A training bench needs a storage shelf near the floor for 30 kg of tools and leads.

It lies on three cross rails, 40 mm wide and level on top. Call the front rail's centreline zero; the others are at 360 and 740 mm toward the back. The clear width between the bench's sides is 1,360 mm. To leave room for feet, the shelf may reach at most 30 mm ahead of zero.

At the back, a panel's face stands at 736 mm. In each rear corner a bracket stands up 40 mm above the rails; it takes 40 mm of the width, from 722 mm back.

The front and middle rails have slots on top with M6 nuts, which we set 600 mm to either side of the middle. Indoor use, wiped with a damp cloth. 60 a year.

The rails are close together, so plain board will do. With 300 N in the middle of a 380 mm span, a strip 300 mm wide and 18 mm thick sees 28,500 / 16,200 = 1.8 MPa, which is little for MDF. Paint keeps damp out.

The shelf is 1,358 mm wide, 1 mm clear of each side. It starts 20 mm ahead of zero, flush with the front rail's face, so it takes no foot room of its own.

At the back a tongue 1,276 mm wide reaches 15 mm onto the rear rail and stops 1 mm before the panel. Its ends pass 2 mm clear of the two brackets, but the 8 mm radius at its root comes within 0.8 mm of each bracket's corner, so the board is centred between the sides before its screws are tightened. The tongue rests there without screws; four screws through 6.6 mm holes hold the board to the other two rails.

The outline needs clean, rounded corners where hands reach in, so it is routed and drilled in one go.

The part in OpenSCAD (millimetres):

```openscad
// Low shelf. y runs back from the front of the bench's legs, so the front rail's centreline is at y = 340; the underside is at z = 0.

$fn = 96;

CLEAR_6 = 6.6;

PROFILE = 40;
LEG_X = 700;
LEG_Y = [20, 1080];
FOOT_RAIL_Y = 340;
MID_RAIL_Y = 700;
BOARD = 18;
INNER_X = LEG_X - PROFILE / 2;
GUSSET = 40;
LOW_SHELF_SPOTS = [for (x = [-600, 600], y = [FOOT_RAIL_Y, MID_RAIL_Y]) [x, y]];

edge = INNER_X - 1;
notch = INNER_X - GUSSET - 2;
rail = LEG_Y[1] - PROFILE / 2;
side = [
    [edge, FOOT_RAIL_Y - PROFILE / 2],
    [edge, rail - 2],
    [notch, rail - 2],
    [notch, rail + 15]
];
outer_radius = 6;
notch_radius = 8;

module rounded(outer, inner) {
    offset(r = -inner) offset(delta = inner)
        offset(r = outer) offset(delta = -outer)
            children();
}

module plan() {
    rounded(outer_radius, notch_radius)
        polygon(concat(side, [for (i = [len(side) - 1 : -1 : 0]) [-side[i][0], side[i][1]]]));
}

linear_extrude(BOARD)
    difference() {
        plan();
        for (spot = LOW_SHELF_SPOTS)
            translate(spot) circle(d = CLEAR_6);
    }
```
